Clamp the outer ring of a ball bearing inside a dental handpiece's housing.

Measure rearward from the bearing's rear face, in mm. The ring is 11 outside and 9.5 inside, with 0.1 chamfers. It sits in an 11.0 bore that reaches back to 0.4. Behind that, the housing has an M11.5 × 0.5 inside thread from 0.4 to 4.8. Another part closes the bore at 5.0. You come in from the rear before that part is fitted.

A nut 6 across and the shaft spin inside you at 40,000 rpm. Each bur change pushes the outer ring rearward with up to 125 N, from all the springs together. Repairers must be able to take you out. The unit sees oil and steam at 134 °C, and we make 10,000 a year.

The ring lies 0.4 mm deep in a smooth bore, where a thread cannot follow. So the nut has two parts: 3.5 mm of M11.5 × 0.5 thread, then a plain nose, 10.8 mm across and 1.2 mm long, that enters the bore and reaches the ring. The thread stops 0.8 mm short of the end of the housing's thread, so the nut seats on the bearing and not on the thread's end.

The 9.5 mm bore matches the outer ring's, so the nose presses on that ring alone and clears the spinning nut by 1.75 mm all round. The contact area is about 21 mm²; 125 N puts 6 MPa on it.

That is light work, so free-cutting stainless 303 will do, turned and threaded from bar with the face square to the thread. Two notches in the rear face, 2.2 mm wide and 1 mm deep, take a spanner, and a weak threadlocker holds it. Total length is 4.7 mm, which leaves 0.3 mm behind.

CAD program (FreeCAD, mm):

```python
"""Bearing nut. Clamps the ball bearing's outer ring in the housing.

z runs forward from the nut's rear face, so the bearing's rear face is at z = 4.7.
"""

import FreeCAD as App
import Part
from FreeCAD import Vector

LEAD_IN = 0.2
REAR_OUTER_BORE = 9.5
BEARING_THREAD = 11.5
RELIEF_UNDER = 0.7
BEARING_NUT_L = 4.7
BEARING_NUT_NOSE = 1.2
NOTCH_W = 2.2
NOTCH_L = 1

thread_end = BEARING_NUT_L - BEARING_NUT_NOSE
thread = Part.makeCylinder(BEARING_THREAD / 2, thread_end - LEAD_IN)
lead_in = Part.makeCone(
    BEARING_THREAD / 2,
    BEARING_THREAD / 2 - LEAD_IN,
    LEAD_IN,
    Vector(0, 0, thread_end - LEAD_IN),
)
nose = Part.makeCylinder(
    (BEARING_THREAD - RELIEF_UNDER) / 2, BEARING_NUT_NOSE, Vector(0, 0, thread_end)
)
bore = Part.makeCylinder(REAR_OUTER_BORE / 2, BEARING_NUT_L)
notch = Part.makeBox(
    2 * BEARING_THREAD,
    NOTCH_W,
    2 * NOTCH_L,
    Vector(-BEARING_THREAD, -NOTCH_W / 2, -NOTCH_L),
)
nut = thread.fuse(lead_in).fuse(nose).cut(bore).cut(notch)

result = nut
Part.show(result)
```
